The elbow of a robot arm stands on two ribs at the end of a square tube, and this part closes that end and carries them. The tube is 60 mm square outside with 3.5 mm corners, and 55 mm inside. Fasteners may pass through its +x and +y walls only. Take as datum the tube's end face and a point 0.5 mm from the tube's middle toward both +x and +y. The ribs are 6 mm thick, run along x at y = ±20, and have M3 threads 6 mm deep at x = -16 and 22. A cable with a plug of 14 × 7 × 22 mm must pass through the middle. The elbow's motor bends the joint about y with up to 38 N m. Make 20 a year, for indoor use.

The bending moment has to pass from four rib screws into a thin tube. The cap is therefore a plug, 54 mm square and 10 mm deep, under a 2 mm flange that covers the tube's end. It is milled from 6061-T6 and anodised.

The plug is 1 mm smaller than the tube's bore and sits 0.5 mm off centre. Three M3 screws in each of the +x and +y walls pull those two walls tight onto it. Screws in clearance holes would slip, so three 4 mm spring pins take the moment. The two in the +y wall are 38 mm apart: 38 / 0.038 m = 1.0 kN each.

The rib screws go in from inside, in counterbores 7 mm deep that leave 5 mm under the heads. M3 × 10 then reaches 5 mm into the ribs. The pins stand clear of these counterbores and of the wall screws. A 36 × 26 mm window passes the cable and its plug.

The model, in build123d:

```python
"""Upper arm cap. z = 0 lies on the end of the box."""

import math
from dataclasses import dataclass
from build123d import *

PITCH = {2: 0.4, 2.5: 0.45, 3: 0.5, 4: 0.7, 5: 0.8, 6: 1, 16: 1.5}
CLEARANCE = {2: 2.3, 2.5: 2.8, 3: 3.4, 5: 5.5, 6: 6.6}
COUNTERBORE = {2: 4.1, 2.5: 4.8, 3: 6.4, 5: 9, 6: 11}
PRESS = 0.02


@dataclass(frozen=True)
class Module:
    """A servo module. Its axis is z and the horn's face is z = 0; sizes that end in _z are depths behind that face."""

    name: str
    side: float  # square case
    room_r: float  # corner radius of the room inside it
    corner: float  # corner screws and side rows, from the axis
    screw: float  # thread of horn, corners and side rows
    first_hole: float  # depth of the first tapped side hole
    neck: float
    horn_d: float
    horn_t: float
    pilot: float
    bolt_circle: float
    bearing: tuple  # crossed roller bearing: bore, outside, width
    flange: float  # carrier flange and horn boss, which clamp its inner ring
    pin_circle: float  # rollers of the pin ring
    pin_r: float
    pin_l: float
    throw: float  # of the eccentric
    disc_t: float
    disc_gaps: tuple  # beside the pair of discs, and between them
    rollers: tuple  # round a cam: its track, the disc's bore, and how many
    posts: int  # output pins
    post_circle: float
    post_d: float
    shaft_front: tuple  # the eccentric shaft's bearings, needle cups in the large module and ball bearings in the small: bore, outside, width
    shaft_rear: tuple
    rod_bore: float  # through the eccentric shaft
    wall: float  # in front of the gear room
    gear_room: float  # behind the output gear
    inner_screw: float  # thread through carrier and pin ring
    hub_circle: float
    hub_sink: float
    hub_pins: tuple  # spring pins between horn and carrier: diameter, length, and how many
    ring_circle: float
    ring_screws: int
    ring_sink: float
    case_dowel: tuple  # two align case and gear case, and take the joint's reaction: diameter and length
    case_dowel_at: tuple
    gear_module: float  # second spur stage
    gear_t: float
    lay_teeth: int
    wheel_teeth: int  # first spur stage
    gear_bores: tuple  # of the output gear and of the lay wheel
    lay_front: tuple  # the layshaft's bearings: bore, outside, width
    lay_rear: tuple
    motor_x: float
    motor_d: float
    idler_bearing: tuple  # bore, outside, width
    idler_d: float
    window: float  # width of the opening for the sockets
    socket: tuple  # one for the lead that comes in, and one for the lead that goes on: length, width, height
    socket_at: tuple  # the middle of its mouth on the driver board
    inner_sockets: tuple  # under that board: for the motor's power, its sensors, and the angle board
    ledge: tuple  # the driver board's screws
    lead_h: float  # of the harness above the case, and each of its two leads from the middle
    lead_y: float

    room = property(lambda m: m.side - 2 * CASE_WALL)
    bearing_z = property(lambda m: m.horn_t + HORN_BOSS)
    flange_z = property(lambda m: m.bearing_z + m.bearing[2])
    lobes_z = property(lambda m: m.flange_z + CARRIER_T)
    lobes_h = property(lambda m: 2 * m.disc_t + 2 * m.disc_gaps[0] + m.disc_gaps[1])
    post_l = property(lambda m: m.lobes_h - 2 * m.disc_gaps[0])
    wall_z = property(lambda m: m.lobes_z + m.lobes_h)
    neck_z = property(lambda m: m.wall_z + SPIGOT_H)
    room_z = property(lambda m: m.wall_z + m.wall)
    wheel_z = property(lambda m: m.room_z + m.gear_t + 2 * GEAR_GAP)
    case_z = property(lambda m: m.room_z + m.gear_t + m.gear_room)
    motor_z = property(lambda m: m.case_z + MOTOR_PLATE)
    lip = property(lambda m: m.flange + 2 * SEAL_GLAND)  # bore of the faces that clamp the outer ring; the output seal runs in it
    ring_seat = property(lambda m: m.pin_circle + 2 * m.pin_r + 0.2)
    ring_bore = property(lambda m: m.pin_circle - 2 * m.pin_r + 4 * m.throw + 0.2)  # clears the discs, and leaves the rollers captive
    shoulder = property(lambda m: m.idler_bearing[0] + 2)  # of the rear stub; it is the pilot of a roll joint
    front_seat = property(lambda m: m.shaft_front[1] - (PRESS if m is LARGE else 0))
    rear_seat = property(lambda m: m.shaft_rear[1] - (PRESS if m is LARGE else 0))
    hub_bore = property(lambda m: m.shaft_front[1] - 2)  # through the carrier; the horn's spigot centres in it
    hub_z = property(lambda m: m.lobes_z - m.shaft_front[2] - END_PLAY)  # the end of that spigot
    dish = property(lambda m: max(m.shaft_rear[2] - m.wall, 0))  # how far the rear bearing's boss reaches into the output gear
    tail = property(lambda m: m.gear_bores[0] + (GEAR_PRESS if m is LARGE else PRESS))  # of the eccentric shaft, in that gear
    rod_z = property(lambda m: m.case_z - MAGNET_GAP - MAGNET[1])  # the rear end of the angle rod
    stub_z = property(lambda m: IDLER_GAP + m.horn_t + PILOT_H - m.idler_bearing[2])

    @property
    def lay_at(self):
        """Where the layshaft stands: in mesh with both the output gear and the motor's pinion."""
        a = self.gear_module * (self.lay_teeth + OUTPUT_TEETH) / 2
        b = PINION_MODULE * (PINION_TEETH + self.wheel_teeth) / 2
        x = (a * a - b * b + self.motor_x**2) / (2 * self.motor_x)
        return x, math.sqrt(a * a - x * x)

    @property
    def ratio(self):
        return (RING_PINS - 1) * OUTPUT_TEETH / self.lay_teeth * self.wheel_teeth / PINION_TEETH


CASE_WALL = 2.5
MOTOR_PLATE = 3.2
PILOT_H = 2
HORN_BOSS = 2
SPIGOT_H = 1
CARRIER_T = 3.5
END_PLAY = 0.3  # of a bearing that floats in its seat, and of the ring's rollers
SEAL_GLAND = 0.8
RING_PINS = 26
GEAR_PRESS = 0.03
OUTPUT_TEETH = 65
PINION_TEETH = 17
PINION_MODULE = 0.3
GEAR_GAP = 0.3
MAGNET = (4, 1.5)
MAGNET_GAP = 2.5
IDLER_GAP = 0.5
LARGE = Module("Large", side=54, room_r=16, corner=22.5, screw=3, first_hole=57, neck=53, horn_d=52, horn_t=5, pilot=24, bolt_circle=38,
               bearing=(25, 41, 8), flange=32, pin_circle=40, pin_r=1.5, pin_l=11.8, throw=0.5, disc_t=5.8, disc_gaps=(0.3, 0.3), rollers=(11.2, 16.2, 17),
               posts=8, post_circle=25.6, post_d=6, shaft_front=(6, 10, 9), shaft_rear=(8, 12, 8), rod_bore=2.5, wall=5, gear_room=5.2,
               inner_screw=2.5, hub_circle=17, hub_sink=4, hub_pins=(4, 12, 4), ring_circle=47.4, ring_screws=8, ring_sink=0, case_dowel=(3, 8), case_dowel_at=(24.4, 18.3),
               gear_module=0.4, gear_t=5.6, lay_teeth=13, wheel_teeth=68, gear_bores=(7.5, 3.8), lay_front=(4, 11, 4), lay_rear=(3, 8, 4),
               motor_x=-9, motor_d=30, idler_bearing=(10, 19, 5), idler_d=46, window=31, socket=(9, 13.8, 5.2), socket_at=(26.5, 7.5),
               inner_sockets=((9, 0), (18.9, -7.5), (18.9, 7.5)), ledge=(0, 20), lead_h=13, lead_y=7.5)
BOX = 60
BOX_WALL = 2.5
BOX_R = 3.5
PLUG_H = 10
PLUG_R = 2.5
PLUG_PITCH = 9
PLUG_SCREWS = (3, 3)
PLUG_THREAD = 6.3
PLUG_PIN = (4, 8)
CAP_PINS = (-14, -22.5, 15.5)
BOX_SHIFT = (BOX - LARGE.side) / 2 - BOX_WALL  # the screws draw two walls onto the plug
CAP_FLANGE, CAP_ROOM, CAP_SINK = 2, (36, 26), 7
RIB_Y = 20
RIB_FEET = (-16, 22)
DOWN = (Align.CENTER, Align.CENTER, Align.MAX)
THROUGH = 300


def row(count, pitch, middle=0):
    return [middle + pitch * (k - (count - 1) / 2) for k in range(count)]


def facing(way, *points):
    """Places on a face that looks toward way: holes go in against it, screws come from it."""
    return [Location(Plane(origin=p, z_dir=way)) for p in points]


def beneath(z, points):
    return facing((0, 0, -1), *[(x, y, z) for x, y in points])


def hole(places, d, depth=THROUGH):
    with Locations(*places):
        Cylinder(d / 2, depth, align=DOWN, mode=Mode.SUBTRACT)


def tapped(places, d, depth):
    """A blind thread, with the tap drill's hole below it."""
    hole(places, d, depth)
    hole(places, d - PITCH[d], depth + 2 * PITCH[d])


def counterbored(places, d, sink, depth=THROUGH, series=COUNTERBORE):
    hole(places, CLEARANCE[d], depth)
    hole(places, series[d], sink)


def plug_places(z, stand_off=0, counts=PLUG_SCREWS):
    """Screws through the tube's +x and +y walls."""
    out = LARGE.side / 2 + stand_off
    return facing((1, 0, 0), *[(out, y, z) for y in row(counts[0], PLUG_PITCH)]) + facing((0, 1, 0), *[(x, out, z) for x in row(counts[1], PLUG_PITCH)])


def plug_pin_places(z, stations, stand_off=0):
    out = LARGE.side / 2 + stand_off
    return facing((1, 0, 0), (out, stations[0], z)) + facing((0, 1, 0), *[(x, out, z) for x in stations[1:]])


def plug_holes(z, counts, stations):
    tapped(plug_places(z, 0, counts), 3, PLUG_THREAD)
    hole(plug_pin_places(z, stations), PLUG_PIN[0], PLUG_PIN[1] - BOX_WALL + 1)


def rib_feet():
    return [(x, way * RIB_Y) for x in RIB_FEET for way in (1, -1)]


with BuildPart() as cap:
    with BuildSketch():
        with Locations((-BOX_SHIFT, -BOX_SHIFT)):
            RectangleRounded(BOX, BOX, BOX_R)
    extrude(amount=CAP_FLANGE)
    with BuildSketch():
        RectangleRounded(LARGE.side, LARGE.side, PLUG_R)
    extrude(amount=-PLUG_H)
    with BuildSketch():
        RectangleRounded(*CAP_ROOM, 6)
    extrude(amount=PLUG_H, both=True, mode=Mode.SUBTRACT)
    counterbored(beneath(-PLUG_H, rib_feet()), 3, CAP_SINK)
    plug_holes(-PLUG_H / 2, PLUG_SCREWS, CAP_PINS)

result = cap.part
```
